An automatic spray gun hangs from a bar on a robot's bracket. Design the bar.

- The gun's clamp has a 16 mm bore and is 22 mm wide. Its middle belongs 56 mm from the bracket's face, and the painter wants to slide it outward by 10 mm or so. A set screw in the clamp grips the bar.
- The bracket is a 5 mm plate with a 9 mm hole.
- The bar must conduct, because the gun's static charge drains through it to the earthed bracket.
- Take 120 N at the clamp's middle, in any direction.
- Water-borne paint and daily wiping; no coating that flakes into the paint.
- One to an arm, 200 arms a year.

Bare stainless 303 answers three points at once: it conducts, it does not rust under water-borne paint, and it has no coating to flake. It also turns well, and the bar is a simple turned piece.

The diameter is 16 mm less 0.04, to slide in the clamp. The clamp's outer edge lies 67 mm from the bracket, so a length of 80 mm leaves 13 mm for sliding the gun out.

An M8 thread in one end takes a screw through the plate, and the flat end face seats on the bracket. With the gun slid right out, the clamp's middle is 56 + 13 = 69 mm from the plate, and the load gives 120 x 69 = 8.3 N m there. Round the threaded hole that is 8,300 / 377 = 22 MPa. Some 3.3 kN of screw force keeps the face from lifting, far less than an M8 gives.

The outer end has a 1 mm chamfer to lead the clamp on. The bar is passivated after machining.

The part in build123d (millimetres):

```python
"""Gun rod."""

import math
from typing import NamedTuple
from build123d import *

FIT = 0.04  # comes off every spigot and shaft that slips into its bore
PITCH = {3: 0.5, 4: 0.7, 5: 0.8, 6: 1, 8: 1.25, 10: 1.5, 12: 1.75}
RIGHT = (1, 0, 0)
LEFT = (-1, 0, 0)
FRONT = (0, 1, 0)


def facing(at, way, turn=0):
    """The place at a point whose z looks along way, turned about it by so many degrees."""
    across = FRONT if abs(Vector(way).X) > 0.99 else Vector(RIGHT) - Vector(way) * Vector(way).X
    return Plane(at, across, way).location * Rot(0, 0, turn)


class Screws(NamedTuple):
    """A set of like screws. Points lie on the face where the thread starts; the heads bear grip further along way."""
    size: int
    length: float
    grip: float
    points: list
    way: tuple  # one direction, or a list with one for each point
    kind: str = "ISO4762"

    @property
    def depth(self):
        return math.ceil(2 * (self.length - self.grip + 1.5 * PITCH[self.size])) / 2

    def holes(self, piece=Location()):
        ways = self.way if isinstance(self.way, list) else [self.way] * len(self.points)
        return [piece.inverse() * facing(point, way) for point, way in zip(self.points, ways)]

    def seats(self, piece=Location()):
        return [hole * Pos(0, 0, self.grip) for hole in self.holes(piece)]

    def threads(self, piece, depth=None):
        return [thread(self.size, hole.position, (hole * Pos(0, 0, -(depth or self.depth))).position) for hole in self.holes(piece)]


def thread(size, start, end, male=False, pitch=None):
    return {"male": male, "d": size, "pitch": pitch or PITCH[size], "from": [round(v, 3) for v in start], "to": [round(v, 3) for v in end]}


FLANGE_Y = 95  # wrist centre to tool flange
TOOL_AT = facing((0, FLANGE_Y, 0), FRONT)
BRACKET_T = 5
BRACKET_LEG = 36
ROD_D, ROD_L, ROD_Z = 16, 80, 102
ROD_AT = TOOL_AT * facing((BRACKET_LEG, 0, ROD_Z), LEFT)
ROD_SCREW = Screws(8, 20, BRACKET_T, [ROD_AT.position], RIGHT)


def outline(corners):
    """A polygon; a corner's third number rounds it, or chamfers it if it is negative."""
    with BuildSketch() as sketch:
        Polygon(*[corner[:2] for corner in corners], align=None)
        for x, y, size in (corner for corner in corners if len(corner) > 2):
            vertex = sketch.vertices().sort_by_distance((x, y, 0))[0]
            fillet(vertex, size) if size > 0 else chamfer(vertex, -size)
    return sketch.face() if sketch.face().normal_at().Z > 0 else -sketch.face()


def section(profile):
    """The half section of a round piece, from corners (radius, z)."""
    return Plane.XZ * outline(profile)


def spun(profile, place=Location()):
    with BuildPart() as part:
        revolve(section(profile), Axis.Z)
    return place * part.part


def drill_depth(screws):
    return screws.depth + 2 * PITCH[screws.size]


class Cut(BasePartObject):
    """Takes a round feature, given by its half section, out of the piece at each place."""

    def __init__(self, profile, places):
        tool = spun(profile).solid()
        super().__init__(Part([tool.moved(place) for place in places]), mode=Mode.SUBTRACT)


class Tapped(Cut):
    """The tapped holes of a set of screws: blind, with the drill's run-on and point, or through a wall. run drills on, to make a way for grease."""

    def __init__(self, screws, piece=Location(), through=0, run=0):
        r, core, deep = screws.size / 2, (screws.size - PITCH[screws.size]) / 2, run or drill_depth(screws)
        blind = [(r, -screws.depth), (core, -screws.depth), (core, -deep), (0, -deep - core * math.tan(math.radians(20)))]
        super().__init__([(0, 0.5), (r, 0.5), *([(r, -through), (0, -through)] if through else blind)], screws.holes(piece))


def gun_rod_profile():
    r = (ROD_D - FIT) / 2
    return [(0, 0), (r, 0, -0.3), (r, ROD_L, -1), (0, ROD_L)]


with BuildPart() as rod:
    revolve(section(gun_rod_profile()), Axis.Z)
    Tapped(ROD_SCREW, ROD_AT)

result = rod.part
```
